This ring spaces and holds 15 steel needle rollers, each 3 mm in diameter and 13.8 mm long (up to 0.2 mm over), at 24° on a 25 mm pitch circle around a 22 mm shaft that turns at up to 15,000 rpm in a fixed, hardened 28 mm bore. Flat shoulders stand 8 mm either side of the rollers' mid-plane; the rollers carry all the radial load and only push the ring round, in splash oil at up to 120 °C. Before fitting, no roller may drop out inward or outward, yet each must go in by hand pressure; the ring may weigh 6 g, 50,000 are needed a year, and the shop's press strikes only along three fixed axes and cannot turn the work between strokes.

Holding a roller both ways takes edges on both sides of the pitch circle, and 6 g rules out a solid sleeve. An M profile with a 0.7 mm wall does it: lands of 26.4 mm inside diameter stop rollers going out, and a waist of 23 mm bore stops them going in. The gaps there are 2.9 mm, so a roller pressed outward springs each slender waist bar 0.05 mm aside.

The lands, 27.8 mm outside, guide the ring in the bore with 0.1 mm a side. Between them the bars neck to 1.35 mm, because the rollers leave only 2.2 mm at the pitch circle. Pockets 14.1 mm long keep 0.1 mm of play with the longest roller.

The profile is turned from 16MnCr5 tube. Fixed press axes cannot reach 15 pockets, so these are milled, with R0.5 corners. Thin carburising hardens the lands and leaves the bars a tough core.

The part in FreeCAD (millimetres):

```python
"""Cage."""

import FreeCAD as App
import Part
from FreeCAD import Vector
from math import asin, pi, radians, sin, tan

SHAFT_D, HOUSING_D = 22, 28
ROLLERS = 15
ROLLER_D = (HOUSING_D - SHAFT_D) / 2
ROLLER_L = 13.8
CAGE_D, CAGE_W = 27.8, 15.6
FLANGE_BORE = 23.3
WAIST_BORE = 23
WALL = 0.7
LAND_W = 3.4
SLOPE_ANGLE = 55
BEND_R = 0.8
RIM_R = 0.6
BORE_EDGE_R = 0.1
ROOT_R = 0.3  # fillet behind each flange
SNAP = 0.1  # overlap that keeps a roller in, at the inner edges of the lands and of the waist
END_PLAY = 0.3  # the rollers' ends stay as headed, within 0.2 of their length
NECK_W, NECK_R, SHOULDER_R = 1.2, 1.2, 0.3  # relieved where the slopes pass the rollers
RELIEF_START, RELIEF_PEAK, RELIEF_END, GUIDE_END = 2.2, 4.4, 5.2, 6  # from the middle of the pocket
CORNER_R, CORNER_RELIEF = 0.5, 0.25  # the cutter's round corners, eased clear of the rollers
POCKET_W, POCKET_L = ROLLER_D - SNAP, ROLLER_L + END_PLAY
POCKET_PITCH = 360 / ROLLERS
POCKET_ANGLES = [k * POCKET_PITCH for k in range(ROLLERS)]
LAND_R, FLANGE_R, WAIST_R = CAGE_D / 2, FLANGE_BORE / 2, WAIST_BORE / 2
GROOVE_R, CHANNEL_R = WAIST_R + WALL, LAND_R - WALL  # floors of the outer groove and the two inner channels
FACE_Z = CAGE_W / 2
FLANGE_Z = FACE_Z - WALL
SLOPE_TOP = FACE_Z - LAND_W
SLOPE_FOOT = SLOPE_TOP - (LAND_R - GROOVE_R) / tan(radians(SLOPE_ANGLE))
SETBACK = WALL * tan(radians(SLOPE_ANGLE / 2))  # keeps the wall even on the slopes
INNER_TOP, INNER_FOOT = SLOPE_TOP + SETBACK, SLOPE_FOOT + SETBACK
BAR_MIDDLE_W, BAR_END_W = (2 * r * sin(pi / ROLLERS - asin(POCKET_W / 2 / r)) for r in (WAIST_R, CHANNEL_R))

ORIGIN, AXIS = Vector(0, 0, 0), Vector(0, 0, 1)


def symmetric_profile(points, radii):
    """Closed profile from its upper half, with the corners rounded in order."""
    lower = [(x, -y) for x, y in reversed(points)]
    corners = [Vector(x, 0, y) for x, y in [*points, *lower]]
    radii = [*radii, *reversed(radii)]

    bends = []
    for i, (corner, radius) in enumerate(zip(corners, radii)):
        back = (corners[i - 1] - corner).normalize()
        ahead = (corners[(i + 1) % len(corners)] - corner).normalize()
        inward = (back + ahead).normalize()
        half_angle = back.getAngle(ahead) / 2
        length = radius / tan(half_angle)
        middle = corner + inward * (radius / sin(half_angle) - radius)
        bends.append((corner + back * length, middle, corner + ahead * length))

    edges = []
    for i, (start, middle, end) in enumerate(bends):
        edges.append(Part.LineSegment(bends[i - 1][2], start).toShape())
        if radii[i] > 0:
            edges.append(Part.Arc(start, middle, end).toShape())
    return Part.Face(Part.Wire(edges))


def half_pocket():
    """What is cut away on one side of a bar, x across the bar and z along it."""
    end = POCKET_L / 2
    return symmetric_profile(
        [(BAR_MIDDLE_W / 2, RELIEF_START), (NECK_W / 2, RELIEF_PEAK),
         (BAR_END_W / 2, RELIEF_END), (BAR_END_W / 2, GUIDE_END), (BAR_END_W / 2 - CORNER_RELIEF, end),
         (ROLLER_D, end)],
        (SHOULDER_R, NECK_R, SHOULDER_R, SHOULDER_R, CORNER_R, 0))


# M profile
profile = symmetric_profile(
    [(GROOVE_R, SLOPE_FOOT), (LAND_R, SLOPE_TOP), (LAND_R, FACE_Z),  # outside
     (FLANGE_R, FACE_Z), (FLANGE_R, FLANGE_Z), (CHANNEL_R, FLANGE_Z),  # flange
     (CHANNEL_R, INNER_TOP), (WAIST_R, INNER_FOOT)],  # inside
    (BEND_R, BEND_R, RIM_R, BORE_EDGE_R, BORE_EDGE_R, ROOT_R, BEND_R, BEND_R))
cage = profile.revolve(ORIGIN, AXIS, 360)

# Pockets
side = half_pocket().rotated(ORIGIN, AXIS, 90).translated(Vector(SHAFT_D / 2, 0, 0))
side = side.extrude(Vector(ROLLER_D, 0, 0)).rotated(ORIGIN, AXIS, -POCKET_PITCH / 2)
pocket = side.fuse(side.rotated(ORIGIN, Vector(1, 0, 0), 180)).removeSplitter()
cage = cage.cut([pocket.rotated(ORIGIN, AXIS, angle) for angle in POCKET_ANGLES])

result = cage
Part.show(result)
```
